- Closes the underside of an upholstered stool seat, hiding raw hems and staples.
- Datum: column axis on the seat's underside; x to the back, y to the side.
- Hems: a ring from radius 132 to 166, with staples at radius 155. The cover is stapled through it.
- Steel plate in the middle: it must bear directly on the wooden board, so the cover can't pass under it. Its outline has corners at (±89, ±89), rounded to 10 mm, and sides drawn in to x = ±79 and y = ±62, rounded to 120 mm.
- Air for the cushion passes through 20 mm holes at (0, ±78), which the cover overlies.
- No load beyond its own weight; hair and dust in the room.
- Yearly need: 50,000.

Air must pass and hair must not, so I choose a nonwoven, 0.5 mm thick. It lies over the air holes without blocking them, and its cut edge doesn't fray, so it needs no hem.

The outside is a circle of 330 mm. It ends 1 mm inside the hems' outer radius, covering their free edges and the staples without showing from the side.

The opening follows the steel plate's outline 2 mm outside it, so that the plate can sit on bare wood. Without this clearance, a cover stapled 1 mm off centre gets caught under the plate; the narrow gap shows only from below.

The opening's rounded waist lies at y = ±69.4, against the plate's ±67.4, and bares the edge of the air holes by 1.4 mm, as they begin at 68. So I ask the designers of the seat board and of the cushion board above it to move these holes out by 4 mm in both, to (0, ±82). They then begin at 72, and stay covered even where the cover sits 2 mm off centre.

At the plate's corners the ring is still about 45 mm wide, enough to stay flat while it is stapled.

Both outlines are cut in one stroke with a steel-rule die.

CAD program (OpenSCAD, mm):

```openscad
// Dust cover.

$fn = 96;

PLATE_W = 178;
PLATE_WAISTS = [158, 124];
BOARD_D = 352;
DUST_T = 0.5;
HEM_R = BOARD_D / 2 - 10;
DUST_D = 2 * HEM_R - 2;
GAP = 2;  // all round the plate, for a cover stapled off centre

c = PLATE_W / 2;
// slopes of the plate's sides
sx = (c - PLATE_WAISTS[0] / 2) / c;
sy = (c - PLATE_WAISTS[1] / 2) / c;

// The opening's sides run parallel to the plate's, GAP outside them
wx = PLATE_WAISTS[0] / 2 + GAP * sqrt(1 + sx * sx);
wy = PLATE_WAISTS[1] / 2 + GAP * sqrt(1 + sy * sy);
cx = (wx + sx * wy) / (1 - sx * sy);
cy = wy + sy * cx;
OPENING_CORNERS = [
    [wx, 0], [cx, cy], [0, wy], [-cx, cy],
    [-wx, 0], [-cx, -cy], [0, -wy], [cx, -cy]
];

WAIST_R = 120 - GAP;
CORNER_R = 10 + GAP;

module opening() {
    // Round the corners
    offset(r = CORNER_R) offset(delta = -CORNER_R)
        // Round the waists
        offset(r = -WAIST_R, $fn = 360) offset(delta = WAIST_R)
            polygon(OPENING_CORNERS);
}

linear_extrude(height = DUST_T)
    difference() {
        circle(d = DUST_D, $fn = 360);
        opening();
    }
```
